This piece turns a motor's rotation into the stroke of a push rod, about 50 times a day, in a cell counter. Origin: the screw's axis at the motor's front boss, also the home stop; x forward, y up.

- Steel lead screw: M5x0.8, ending at x 21.
- Push rod: 4 mm, same axis, tail at x 22.1 at home. Two 7 mm clips on it leave a gap from x 24.2 to 28.4.
- Guide pin, against rotation: 3 mm, y -13.5, from x 22 forward.
- Home sensor: slot 6 wide, centred on y -21.5, open from z 0.5 to 6.5, beam at x 4, blocked from 0.7 before the stop.

Travel 14 mm at 15 N. The motor's bent mount can put the screw 0.6 off rod and pin. It has a 22.3 mm opening at x 1 and a floor at y -32.5. 800 yearly.

Nut, yoke, guide and sensor flag all lie in one plane, so the carriage is a 10 mm thick profile milled from its side in acetal. That material slides well on the steel screw and needs no separate nut.

The nut is 10 mm long; at full stroke the screw fills 7 mm. A window ahead of it gives room for the screw's end and the rod's tail. The 2 mm walls beside the window carry 15 N / 40 mm² = 0.4 MPa.

The yoke is 4 mm thick, with 0.1 mm to each clip. Its hole for the rod is 1.2 mm larger than the rod, and its slot for the pin 1.2 mm higher than the pin, so a misplaced screw does not bend the rod. If the screw is off sideways, the carriage turns a little on it to follow the pin.

A leg goes down past the pin to a 3 mm flag, whose tip passes the beam by 0.7 mm at the stop. With the screw in line, play at the pin lets it swing 0.1 x 21.5 / 13.5 = 0.2 mm sideways, and it has 1.5 mm. The sensor shares the motor's mount, so with the screw 0.6 mm off the pin sideways a round 4.2 mm hole would let the flag swing 1.2 x 21.5 / 13.5 = 1.9 mm one way: 0.4 mm too far, into the sensor, or else back to z 3.1, short of the slot's middle, where it may miss the beam. So the pin runs in a slot, 3.2 mm wide sideways and 4.2 mm high, cut from the front with a 3 mm cutter; the swing is then at most 0.7 x 21.5 / 13.5 = 1.1 mm.

The part in build123d (millimetres):

```python
"""Carriage."""

from build123d import *

SHEET_T = 3
BARREL_Y = 27
FIXTURE_BACK = -34
CORNER_R = 3.5
STROKE = 14
ROD_D = 4
BRACKET_X = -76
PILOT_H = 2
LEAD_D = 5
MOTOR_X = BRACKET_X - SHEET_T
NUT_L = 10
YOKE_L = 4
CARRIAGE_W = 10
CARRIAGE_H = 14
CARRIAGE_WALL = 2
CLIP_T = 0.6
CLIP_PLAY = 0.1
YOKE_FLOAT = 0.6
CARRIAGE_X, YOKE_X = MOTOR_X + PILOT_H, FIXTURE_BACK - STROKE - CLIP_T - CLIP_PLAY
CARRIAGE_L = YOKE_X - CARRIAGE_X
GUIDE_Y = 13.5
GUIDE_D = 3
GUIDE_PLAY = 0.1  # sideways, to keep the flag in the home sensor's slot
HOME_SIZE = (6, 16, 13.4)
HOME_Y = 5.5
FLAG_T = 3
HOME_TRIP = 0.7  # the flag cuts the beam this far before the stop
ALONG_X = Rot(0, 90, 0)


def rounded(centre, size, radius):
    with BuildSketch() as outline:
        with Locations(centre):
            RectangleRounded(*size, radius)
    return outline.sketch


def carriage_outline():
    """Nut and yoke, the leg that rides on the guide pin, and the flag, which cuts the beam in the middle of the home sensor."""
    top, leg, flag, tip = CARRIAGE_H / 2, CARRIAGE_L - YOKE_L, HOME_Y - BARREL_Y, BRACKET_X + HOME_SIZE[0] / 2 - HOME_TRIP - CARRIAGE_X
    with BuildSketch() as outline:
        Polygon((0, top), (0, -top), (leg, -top), (leg, flag + FLAG_T / 2), (tip, flag + FLAG_T / 2), (tip, flag - FLAG_T / 2), (CARRIAGE_L, flag - FLAG_T / 2), (CARRIAGE_L, top), align=None)
        fillet(outline.vertices().group_by(Axis.X)[-2], CORNER_R)
    return outline.sketch


def carriage_window():
    """Room for the screw's tip and the rod's tail."""
    length = CARRIAGE_L - YOKE_L - NUT_L
    return rounded((NUT_L + length / 2, 0), (length, CARRIAGE_H - 2 * CARRIAGE_WALL), 1.6)


ROD_HOLE_D = ROD_D + 2 * YOKE_FLOAT  # the rod floats, as a bent bracket places the screw
PIN_SLOT = (GUIDE_D + 2 * YOKE_FLOAT, GUIDE_D + 2 * GUIDE_PLAY)  # height and width: the pin floats up and down only

with BuildPart() as carriage:
    extrude(carriage_outline(), CARRIAGE_W / 2, both=True)
    extrude(carriage_window(), CARRIAGE_W, both=True, mode=Mode.SUBTRACT)
    with Locations(ALONG_X):
        Hole(LEAD_D / 2, NUT_L)
    with Locations(Pos(CARRIAGE_L, 0) * ALONG_X):
        Hole(ROD_HOLE_D / 2, YOKE_L + 1)
    with BuildSketch(Plane.YZ.offset(CARRIAGE_L)):
        with Locations((GUIDE_Y - BARREL_Y, 0)):
            SlotOverall(*PIN_SLOT)
    extrude(amount=-YOKE_L - 1, mode=Mode.SUBTRACT)

result = carriage.part
```
